- Holds a flat motor off a 2.66 mm sheet and centres it there, so that its pinion meshes with a gear on the far side.
- Datum: the motor's flange face. The sheet's near face lies 7.3 mm from it; a circuit board uses the gap outside the spacer.
- Motor boss: 13.97 mm across, 4 mm high.
- Hole in the sheet: 10.5 mm. The gear runs 0.98 mm beyond the sheet's far face.
- The pinion, 8.7 mm across, passes through at assembly and turns inside.
- Three M3 screws on a 22 mm circle run from sheet to motor, tightened to 0.4 N m (about 670 N each).
- Indoor use; 24 a year.

Two centring fits and a set length make this a turned ring, in 6061-T6 aluminium. One end has a 14 mm seat for the motor's boss, 5 mm deep. The boss is 4 mm high, so the flange faces meet first.

The other end has a 10.47 mm spigot for the sheet. It is 1.8 mm long and stays 0.86 mm below the sheet's far face, clear of the gear. The 9 mm bore leaves 0.15 mm round the pinion, and the spigot's wall is still 0.7 mm.

The outside is 17 mm, which leaves 1 mm to the screw shanks. The narrowest seat, at the motor, has about 60 mm² after its chamfer. Three screws press on it with 2,000 N, or 34 MPa, which the aluminium takes easily.

The part in CadQuery (millimetres):

```python
"""Motor spacer. z = 0 on the motor's flange. It centres on the motor's boss, and its spigot centres in the sheet."""

import cadquery as cq

PINION_HOLE_D = 10.5  # takes the motor spacer's spigot
SLIP = 0.03  # clearance of every pilot
EDGE = 0.3  # lead-in chamfers
MOTOR_BOSS_D = 14
MOTOR_SPACER_D, MOTOR_SPACER_L = 17, 7.3
MOTOR_SPACER_BORE = 9  # the pinion passes through
SPIGOT_L = 1.8
BOSS_SEAT_DEPTH = 5

spigot, top = PINION_HOLE_D - SLIP, MOTOR_SPACER_L + SPIGOT_L

body = (
    cq.Workplane("XY")
    .circle(MOTOR_SPACER_D / 2)
    .extrude(MOTOR_SPACER_L)
)
spigot_boss = (
    cq.Workplane("XY", origin=(0, 0, MOTOR_SPACER_L))
    .circle(spigot / 2)
    .extrude(SPIGOT_L)
    .faces(">Z")
    .edges()
    .chamfer(EDGE)
)
bore = cq.Workplane("XY").circle(MOTOR_SPACER_BORE / 2).extrude(top)
boss_seat = cq.Workplane("XY").circle(MOTOR_BOSS_D / 2).extrude(BOSS_SEAT_DEPTH)
lead_in = (
    cq.Workplane("XZ")
    .polyline([(0, 0), (MOTOR_BOSS_D / 2 + EDGE, 0), (MOTOR_BOSS_D / 2, EDGE), (0, EDGE)])
    .close()
    .revolve(360, (0, 0), (0, 1))
)

result = body.union(spigot_boss).cut(bore).cut(boss_seat).cut(lead_in)
```
